Please draw the first driven wheel of a servo's gear train. It is fixed to a hard steel pinion by that pinion's 2.13 mm round spigot, whose length will be cut to suit; the pinion enters from above. Together they turn on a fixed pin.

Measure from the pad under the gear, z = 0. The wheel's underside runs at z = 0.07 mm. The next wheel begins at z = 1.22, and end play can bring the two 0.24 mm closer. A 2.13 mm sleeve stands 5.85 mm from the pin. The motor's brass pinion has 8 teeth, module 0.3, shift +0.45, 5.55 mm from the pin, and delivers 1.35 mN m at up to 49,000 rpm. The motor's seat adds a little to the usual 0.05 mm centre error. Greased; 20,000 a year.

With 37 teeth between the centres and 8 on the motor, this wheel has 29, shifted by -0.45 so that the centre distance stays standard. Its outside is 9.03 mm, which passes the neighbouring sleeve by 0.27 mm.

The tooth force is 1.35 / 1.2 = 1.1 N. Contact stress comes to about 300 MPa, so brass C360 serves, turned, bored and hobbed. A thickness of 0.7 mm leaves 0.21 mm to the next wheel at full end play.

The teeth are thinned by 0.05 mm. A centre error of 0.05 mm takes 0.036 mm of that, and the rest covers the motor's seat. The bore is 2.1 mm, a 0.03 mm press on the spigot, and a 0.15 mm chamfer on the upper face guides the spigot in.

The part in build123d (millimetres):

```python
"""First wheel, drawn from its underside, which runs 0.07 mm above the pad."""

import math
from build123d import *

MODULE = 0.3
FIRST_TEETH = 29
SHIFT = 0.45  # plus on the pinions against undercut, minus on the wheels
TOPPING = 0.2  # modules off a pinion's outside diameter, for a land on its tips
FIRST_BACKLASH = 0.05
FIRST_WHEEL_T = 0.7
WHEEL_BORE = 2.1
WHEEL_MOUTH = 0.15


def tip_d(teeth, shift):
    return MODULE * (teeth + 2 + 2 * shift - (TOPPING if shift > 0 else 0))


def involute_teeth(teeth, shift, thinned=0, module=MODULE, angle=20, outside=None):
    """The outline of a spur gear, with a tooth on +X."""
    a = math.radians(angle)
    pitch = module * teeth / 2
    base, root, tip = pitch * math.cos(a), pitch - (1.25 - shift) * module, (outside or tip_d(teeth, shift)) / 2
    foot = max(base, root)
    radii = [foot + (tip - foot) * (k / 4) ** 2 for k in range(5)]

    def half(r):
        roll = math.acos(base / r)
        return (math.pi / 2 + 2 * shift * math.tan(a) - thinned / module) / teeth + math.tan(a) - a - math.tan(roll) + roll

    def at(tooth, turn, r):
        return r * math.cos(2 * math.pi * tooth / teeth + turn), r * math.sin(2 * math.pi * tooth / teeth + turn)

    # under the base circle a flank runs straight to the land that the hob's tip leaves
    heel = (math.pi / 2 + 2.5 * math.tan(a)) / teeth if root < base else half(root)
    with BuildSketch() as outline:
        with BuildLine():
            for k in range(teeth):
                for side in (-1, 1):
                    Spline([at(k, side * half(r), r) for r in radii])
                    if root < base:
                        Line(at(k, side * heel, root), at(k, side * half(base), base))
                ThreePointArc(at(k, -half(tip), tip), at(k, 0, tip), at(k, half(tip), tip))
                ThreePointArc(at(k, heel, root), at(k + 0.5, 0, root), at(k + 1, -heel, root))
        make_face()
    return outline.sketch


teeth = FIRST_TEETH
thickness = FIRST_WHEEL_T
backlash = FIRST_BACKLASH

with BuildPart() as gear:
    extrude(involute_teeth(teeth, -SHIFT, backlash), amount=thickness)
    with Locations((0, 0, thickness)):
        CounterSinkHole(WHEEL_BORE / 2, WHEEL_BORE / 2 + WHEEL_MOUTH, counter_sink_angle=90)

result = gear.part
```
